- End wall of a screw conveyor at the motor end. It joins trough, drive bearing and gearmotor bracket, and stands on the floor, 300 mm below the screw's axis (datum).
- Trough flange: 450 mm wide, top 265 mm up; eleven M10 bolts, 195 mm out each side at 0, 115 and 230 mm up, and five below on a 195 mm radius, 30° apart.
- Bearing outside: 130 mm square, four M14 on 102 mm. A 51 mm circlip turns 0.25 mm outside.
- Seal plate inside: 164 x 150 x 25 mm, with 48 mm wide tongues reaching 104 mm down and behind a grease nipple 85 mm left (seen from the motor), 23 mm down.
- Bracket cheeks: outer faces 470 mm apart.
- The dealer's coupling guard needs fixings beside the bearing. Nameplate pins: 98 mm apart, 181 mm up.
- Leaked dust must fall clear.
- Thrust at start: 6.4 kN, both ways.
- 600 mm wide space; 120 a year.

One plate serves as trough end, bearing seat and back of the bracket, so the bearing and the gearmotor are placed from the same piece. It is laser-cut from 6 mm S235 plate, welded to the bracket and painted with it. The 2.5 mm holes for the nameplate's pins are drilled: in 6 mm plate a laser doesn't cut so small a hole true enough for a press fit.

It measures 500 x 565 mm, from the floor to the trough's top. The width leaves 15 mm outside each cheek for a weld.

Thrust toward the motor pulls on the bearing's four bolts; the other way, the housing presses on the plate. The bolts also clamp the 25 mm seal plate behind, which stiffens the plate where it is loaded.

The 60 mm shaft hole clears the turning circlip by 4.5 mm a side. A 30 mm slot runs from it to 90 mm below the axis, 25 mm past the bearing, and lets leaked dust drop out. A 20 mm window admits the grease gun.

Four M6 holes for the guard, 142 x 112 mm apart, are tapped just outside the bearing housing. The seal plate covers them from inside, so they let no dust through.

The part in OpenSCAD (millimetres):

```openscad
// Drive plate. The origin is on the screw's axis, Y points up and Z toward the trough: seen from the motor, +X is left.

$fn = 96;

PLATE = 6;
CORNER_R = 3;
CLEARANCE_HOLE_M10 = 11;
CLEARANCE_HOLE_M14 = 16;
AXIS_Z = 300;
TROUGH_RISE = 265;  // from the axis to the top
TOP_Z = AXIS_Z + TROUGH_RISE;
JOINT_R = 195;
JOINT_PITCH = 115;
JOINT_STEP = 30;
SIDE_HOLES = [for (side = [-1, 1], k = [0:2]) [side * JOINT_R, k * JOINT_PITCH]];
BOTTOM_HOLES = [for (a = [JOINT_STEP:JOINT_STEP:180 - JOINT_STEP]) [JOINT_R * cos(a), -JOINT_R * sin(a)]];
JOINT_HOLES = concat(SIDE_HOLES, BOTTOM_HOLES);
DRIVE_PLATE_W = 500;
SHAFT_HOLE_D = 60;  // clears the lugs of the inner circlip
DROP_OUT_W = 30;    // a slot down from it: what passes the seals falls out under the bearing
DROP_OUT_L = 90;
GUARD_HOLE_D = 6;   // M6, for the coupling's guard
GUARD_HOLES = [for (i = [-1, 1], j = [-1, 1]) [i * 71, j * 56]];
NAMEPLATE_Z = 481;
NAMEPLATE_RIVETS = [-49, 49];
RIVET_D = 2.5;
UCF_SQUARE = 102;
UCF_HOLES = [for (i = [-1, 1], j = [-1, 1]) [i * UCF_SQUARE / 2, j * UCF_SQUARE / 2]];
PURGE_R = 88;  // the seals' nipple, and the end plate's hole for the grease gun
PURGE_ANGLE = -15;
PURGE_WINDOW_D = 20;
PURGE_AT = [PURGE_R * cos(PURGE_ANGLE), PURGE_R * sin(PURGE_ANGLE)];

module rounded_rectangle(size, r) {
    offset(r = r) offset(delta = -r) square(size, center = true);
}

module holes_at(points, d) {
    for (p = points) translate(p) circle(d = d);
}

// For the trough's flange, the shaft with its drop-out slot, a UCF 208 unit and the seals' nipple.
module end_plate_holes() {
    circle(d = SHAFT_HOLE_D);
    translate([0, -DROP_OUT_L / 2]) rounded_rectangle([DROP_OUT_W, DROP_OUT_L], CORNER_R);
    holes_at(JOINT_HOLES, CLEARANCE_HOLE_M10);
    holes_at(UCF_HOLES, CLEARANCE_HOLE_M14);
    translate(PURGE_AT) circle(d = PURGE_WINDOW_D);
}

module drive_plate_outline() {
    difference() {
        translate([0, TOP_Z / 2 - AXIS_Z]) rounded_rectangle([DRIVE_PLATE_W, TOP_Z], CORNER_R);
        end_plate_holes();
    }
}

linear_extrude(height = PLATE)
    difference() {
        drive_plate_outline();
        holes_at(GUARD_HOLES, GUARD_HOLE_D);
        holes_at([for (x = NAMEPLATE_RIVETS) [x, NAMEPLATE_Z - AXIS_Z]], RIVET_D);
    }
```
